- Keeps rain and waves out of a boat's battery bay each time the angler closes its cover.
- It lies on a flat ledge round the bay's raised coaming, which is 34.6 x 196.6 with corners of radius 8.3, and 4 high.
- From above, a rib on the cover presses it. The rib's tip is about 1.2 wide and runs on an outline of about 41.3 x 203.3, concentric with the coaming.
- Closed, the tip stands 3.7 above the ledge.
- Only two thumb screws, one near each end, hold the moulded cover down, so the force must be low and some bow must be tolerated.
- Fresh water, 0 to 40 °C, opened at every battery change.
- 8,000 a year, two to a boat.

With two hand-tight screws for a seal 200 mm long, softness and depth matter most. I take closed-cell silicone sponge 6 mm thick. The rib squeezes it to 3.7 mm, or 38%, so a cover that bows by a few tenths still presses.

The ring is 48 x 210 outside and 35.2 x 197.2 inside. That leaves 0.3 mm round the coaming, which keeps it in place without glue, so a worn one lifts off.

Its 6.4 mm width leaves over 2 mm of sponge on each side of the rib's tip, enough for a cover that sits slightly off centre. It is a plain flat ring, cut on a steel-rule die.

The model, in FreeCAD:

```python
"""Cover gasket."""

import FreeCAD as App
import Part
from FreeCAD import Vector

COVER_GASKET = 6
SEAL_W, SEAL_L, SEAL_R = 41, 203, 11
SEAL_OUTSIDE, SEAL_INSIDE = ((SEAL_W + 2 * by, SEAL_L + 2 * by, SEAL_R + by) for by in (3.5, -2.9))


def panels(w, l, r):
    box = Part.makeBox(w, l, COVER_GASKET, Vector(-w / 2, -l / 2, 0))
    corners = [e for e in box.Edges if e.BoundBox.ZLength > COVER_GASKET / 2]
    return box.makeFillet(r, corners)


gasket = panels(*SEAL_OUTSIDE).cut(panels(*SEAL_INSIDE))

result = gasket
Part.show(result)
```
